This can covers a solenoid's coil and returns its magnetic flux, about 18 µWb, from a 9 mm pole on the axis to a steel washer 22 mm in diameter on which the can stands. Measured up from that washer, a coil on a bobbin 19.6 in diameter reaches 33.6, with a foam pad above it, 2 mm thick and to be squeezed by about 30%; a wave washer of 16 x 10.2 presses on the can's top at 38 with 30 N. Two insulated leads, 1.5 mm apart, come out of the coil's side at 4, there is room for a diameter of 23, the air is dry at 15 to 45 °C, and the need is 3,000 a year.

Flux and a round shape suggest free-cutting steel, bored from 22 mm bright bar. It would rust, so it gets 5 µm of nickel.

The wall is 1 mm thick. Its ring of π x 21 x 1 = 66 mm² carries 18 µWb at under 0.3 T, and the notch takes only 5 mm of its length. The bore of 20 mm clears the bobbin by 0.2 all round.

Inside, the can is 35 mm high, which squeezes the pad to 1.4 mm. That leaves a 3 mm top, where the flux crowds towards the pole. The hole there is 9.3 mm, so the can slides over the pole with a gap of only 0.15 mm for the flux to cross.

The leads leave through a notch 5 mm wide and 8 high. It is open at the bottom, so the can lowers over a coil whose leads are already attached.

CAD program (build123d, mm):

```python
"""Coil can."""

from build123d import *

EDGE = 0.3
YOKE_HOLE = 9.3
CAN_D = 22
CAN_BORE = 20
CAN_H = 38
CAN_TOP = 3
NOTCH_W = 5
NOTCH_H = 8
UP = (Align.CENTER, Align.CENTER, Align.MIN)
CUT = Mode.SUBTRACT


def rod(d, z0, z1, mode=Mode.ADD):
    """A round feature on the z axis."""
    with Locations((0, 0, z0)):
        Cylinder(d / 2, z1 - z0, align=UP, mode=mode)


def rim(part, z):
    """The largest circular edge at a height."""
    return part.edges().filter_by(GeomType.CIRCLE).filter_by_position(Axis.Z, z - 0.01, z + 0.01).sort_by(SortBy.RADIUS)[-1]


with BuildPart() as can:
    rod(CAN_D, 0, CAN_H)
    chamfer(rim(can, CAN_H), EDGE)
    rod(CAN_BORE, 0, CAN_H - CAN_TOP, CUT)
    Hole(YOKE_HOLE / 2)
    with BuildSketch(Plane.YZ):
        SlotOverall(2 * NOTCH_H, NOTCH_W, rotation=90)
    extrude(amount=CAN_D, mode=CUT)

result = can.part
```
